- The pivot for five joints of a lever linkage that works inside an ultra-high-vacuum valve.
- At a typical joint, an 8 mm thick stainless lever lies between two 3 mm stainless links with 0.5 mm of side play each. The outer faces are 15 mm apart, and all holes are reamed to 6 mm.
- The linkage moves between two walls 22 mm apart, centred on the joint.
- Load at the worst joint: 1.9 kN in work. A jammed gate can put 6 kN on it; the pin may then bend, but must not shear.
- It swings slowly, dry, and is baked at 250 °C.
- It must come out for service with hand tools.
- 3,000 a year.

Stainless on stainless would gall without grease, so the pin is CuAl10 bronze, turned from bar. At 5.95 mm it turns freely in the reamed holes.

The load is in double shear: 6,000/(2 × 27.8) = 108 MPa when jammed, which bronze carries. Bending is the weaker side. As a simple beam, the pin sees about 180 MPa in work and 580 MPa in a jam. A badly jammed valve may need new pins.

Each end has a groove with a 5 mm root for a standard locking ring, which comes off with a hand tool. The grooves lie just outside the links, so they weaken no loaded section. A length of 19 mm leaves some metal beyond each ring and 1.5 mm to each wall. Both ends are chamfered 0.3 mm to enter the holes.

The part in CadQuery (millimetres):

```python
"""Pin."""

import cadquery as cq

RUNNING = 0.05
CARRIAGE_T = 8
LINK_T = 3
SIDE_PLAY = 0.5
PIN_D, PIN_L, RING_GROOVE, RING_T = 6, 19, 5, 0.7
LINK_Y = CARRIAGE_T / 2 + SIDE_PLAY
FORK_W = 2 * (LINK_Y + LINK_T)
RING_Y = FORK_W / 2 + 0.1

pin = (
    cq.Workplane("XY")
    .circle((PIN_D - RUNNING) / 2)
    .extrude(PIN_L / 2, both=True)
    .faces("<Z or >Z")
    .edges()
    .chamfer(0.3)
)
grooves = (
    cq.Workplane("XZ")
    .pushPoints([(RING_GROOVE / 2 + 0.5, s * (RING_Y + RING_T / 2)) for s in (-1, 1)])
    .rect(1, RING_T + 0.05)  # grooves to DIN 6799
    .revolve(360, (0, 0, 0), (0, 1, 0))
)

result = pin.cut(grooves)
```
